Both flanks of a router's vertical head are open, and chips thrown by the cutter get at the guide shafts inside. We need 1,600 covers a year, left and right alike.

Interfaces, from the front edge of the head's two plates:
- The plates are 12 thick with 149 between them, one above the other. Each has an M3 thread, 5.5 deep, in the middle of its side face, 27 back.
- A slide runs up and down between the plates, only 1 mm inside their side faces. A finger pressing on the cover (10 N) must not push it onto the slide.
- The slide's back is 46 from the front edge.
- A fixed sheet crosses behind, 51 from the front edge, and the head moves sideways along it.

What sizes this cover is the 1 mm to the slide. Held by one screw at each end, 161 mm apart, a 1.5 mm sheet 48 wide bows 0.9 mm under 10 N. At 1 mm thick it would bow about 3 mm and rub.

So it is 1.5 mm 5052-H32, 48 x 173 mm. The height covers both plates. The width starts flush with their front edge, reaches 2 mm past the slide's back and stops 3 mm short of the fixed sheet.

The two 3.4 mm holes are 3 mm off the middle of the width but symmetrical in height, so the piece turned over fits the other flank. It is laser cut flat, tumbled to take off the sharp edges that hands will meet, and anodised.

The part in CadQuery (millimetres):

```python
"""Z side cover, drawn flat.

The origin is in the middle of the face that lies on the plates. The front edge is at x = -24, and y runs along the height.
"""

import cadquery as cq

CLEARANCE = {3: 3.4, 4: 4.5, 5: 5.5, 6: 6.6, 8: 9.0}
COVER_T = 1.5
CARRIAGE_H = 149
Z_PLATE_T = 12
Z_PLATE_FRONT = 27
Z_SIDE_W = 48
BOTH = (-1, 1)

Z_COVER_H = CARRIAGE_H + 2 * Z_PLATE_T
Z_SIDE_SCREWS = [(Z_PLATE_FRONT - Z_SIDE_W / 2, s * (CARRIAGE_H + Z_PLATE_T) / 2) for s in BOTH]

cover = (
    cq.Workplane("XY")
    .box(Z_SIDE_W, Z_COVER_H, COVER_T, centered=(True, True, False))
    .edges("|Z")
    .fillet(1)
    .faces(">Z")
    .workplane(origin=(0, 0, COVER_T))
    .pushPoints(Z_SIDE_SCREWS)
    .hole(CLEARANCE[3])
)

result = cover
```
